A vane actuator bends a manipulator's wrist. Inside, a fixed block must part the two oil chambers and also end the vane's travel. One a year.

The chamber has a 58 mm bore, a 30 mm hub and a length of 30 mm. Angles count from the block's middle. The vane is 8 mm thick with 6.5 mm fillets at its root. It stands at 180° in mid-travel and must land after 93° each way.

Oil enters through 4 mm holes in the bore at +30° and -30°, halfway along, and must still reach the vane when it has landed. A 6 mm hardened dowel runs lengthwise at radius 22 mm into both end caps. A sealing strip, 3 mm wide and 2.4 mm high, must bear on the hub along the block's whole length.

The pressure is up to 160 bar, which turns the vane with 148 N m.

One block can do both jobs if it is wide enough for the vane to land on. I mill it from phosphor bronze, which runs kindly against a steel hub.

Two horns reach round the chamber to where the vane's flanks stand at 93°. Near the hub their ends slope away to clear the vane's fillets, so contact is on the flat flank, over about 7 mm. Even at 160 bar that is 5.9 kN on 7 x 22 mm, or 38 MPa.

The horns would cover the oil holes. An 8 mm slot through the middle of each therefore begins just short of its hole and runs out to the vane, which gets oil even when it rests on the stop.

The block is 29.94 mm long, with 0.03 mm at each end and 0.03 mm at the bore. Left open, these gaps would pass roughly 0.1 l/min of warm oil at 160 bar, and a loaded wrist would sink. The block's ends and back are therefore bedded in anaerobic sealant when it is fitted. A groove 4 mm wide and 2 mm deep holds the sealing strip at the hub. The reamed 6 mm hole takes the dowel over the full length.

CAD program (build123d, mm):

```python
"""Pitch stop."""

import math
from collections import namedtuple
from build123d import *

FORE, AFT, PORT, STBD, UP, DOWN = (Vector(v) for v in ((1, 0, 0), (-1, 0, 0), (0, 1, 0), (0, -1, 0), (0, 0, 1), (0, 0, -1)))
Z = UP
SIDES = (-1, 1)
PITCH_RANGE = 90
Vane = namedtuple("Vane", "bore hub length outside bearing rear front spigot vane fillet pcd screw dowel dowel_l pin out seal drain")
WRIST = Vane(58, 30, 30, 90, (20, 42, 15), 21, 30, 10, 8, 6.5, 76, 6, 6, 40, 8, 21, 52, 6)
PORT_ANGLE = 30
OVERRUN, OIL_WAY_W = 3, 8  # degrees past its range at which the vane lands on the stop, and the width of the slot in each horn
STOP_GAP = 0.03
STRIP_SLOT_W = 4
STOP_SLOT = 2
Bore = namedtuple("Bore", "kind at along d depth through pitch")


def reamed(at, along, d, depth, through=True):
    return Bore("ream", Vector(at), Vector(along), d, depth, through, 0)


def drill_depth(hole):
    """How deep a blind hole's drill cuts at its full diameter."""
    return hole.depth + {"tap": 2 * hole.pitch, "ream": 1, "drill": 0}[hole.kind]


def drill_size(hole):
    return hole.d - {"tap": hole.pitch, "ream": 0.2, "drill": 0}[hole.kind]


def rod(at, along, d, length):
    return Solid.make_cylinder(d / 2, length, Plane(origin=at, z_dir=along))


def cutter(hole):
    """The room of a hole; a blind one ends in its drill's point."""
    if hole.kind == "spot":
        return rod(hole.at - hole.along, hole.along, hole.d, hole.depth + 1)
    r, tip, deep = hole.d / 2, drill_size(hole) / 2, drill_depth(hole)
    if hole.through:
        return rod(hole.at - hole.along * 0.5, hole.along, hole.d, hole.depth + 1)
    rows = [(0, -0.5), (r, -0.5), (r, hole.depth), *([(tip, hole.depth), (tip, deep)] if tip < r else []), (0, deep + 0.6 * tip)]
    half = Face(Wire.make_polygon([(x, 0, z) for x, z in rows]))
    return Plane(origin=hole.at, z_dir=hole.along).location * Solid.revolve(half, 360, Axis.Z)


def sink(holes):
    """Cuts holes into the piece in hand."""
    if holes:
        add([cutter(hole) for hole in holes], mode=Mode.SUBTRACT)


def polar(r, degrees, z=0):
    return Vector(r * math.cos(math.radians(degrees)), r * math.sin(math.radians(degrees)), z)


def outline(points, plane=Plane.XY, radii=None):
    """A closed sketch through points; radii rounds the corners that it names by number."""
    with BuildSketch(plane, mode=Mode.PRIVATE) as sketch:
        with BuildLine():
            Polyline(*points, close=True)
        make_face()
        for k, r in (radii or {}).items():
            fillet(sketch.vertices().sort_by_distance(points[k])[0], r)
    return sketch.sketch


def block(x, y, z):
    """A box between the given limits."""
    return Solid.make_box(x[1] - x[0], y[1] - y[0], z[1] - z[0], Plane(origin=(x[0], y[0], z[0])))


def span(size):
    return -size / 2, size / 2


def stop_radius(v):
    return (v.bore + v.hub) / 4


def stop_length(v):
    return v.length - 2 * STOP_GAP


def vane_stop_holes(v):
    return [reamed((stop_radius(v), 0, stop_length(v)), -Z, v.dowel, stop_length(v))]


def vane_stop(v, sector):
    with BuildPart() as stop:
        with BuildSketch():
            Circle(v.bore / 2 - 0.03)
            Circle(v.hub / 2 + 0.1, mode=Mode.SUBTRACT)
            add(outline(sector), mode=Mode.INTERSECT)
        extrude(amount=stop_length(v))
        add(block((0, v.hub / 2 + 0.1 + STOP_SLOT), span(STRIP_SLOT_W), (0, v.length)), mode=Mode.SUBTRACT)
        sink(vane_stop_holes(v))
    return stop.part


def oil_way_floor(v):
    """How far to each side a wide stop's slots begin: just short of the ports."""
    return polar(v.bore / 2, PORT_ANGLE).Y - 2.5


v = WRIST
limit = PITCH_RANGE

root = Vector(v.hub / 2 + v.fillet, -v.vane / 2)
flank = [p.rotate(Axis.Z, 180 - limit - OVERRUN) for p in (root - polar(v.hub / 2, 30), root, Vector(v.bore, root.Y))]
half = [*[(p.X, p.Y) for p in flank], (v.bore, v.bore)]
slot = [stop_length(v) / 2 + z for z in span(OIL_WAY_W)]
with BuildPart() as stop:
    add(vane_stop(v, [*[(x, -y) for x, y in half], *reversed(half)]))
    add([block(span(v.bore), sorted((side * oil_way_floor(v), side * v.bore)), slot) for side in SIDES], mode=Mode.SUBTRACT)

result = stop.part
```
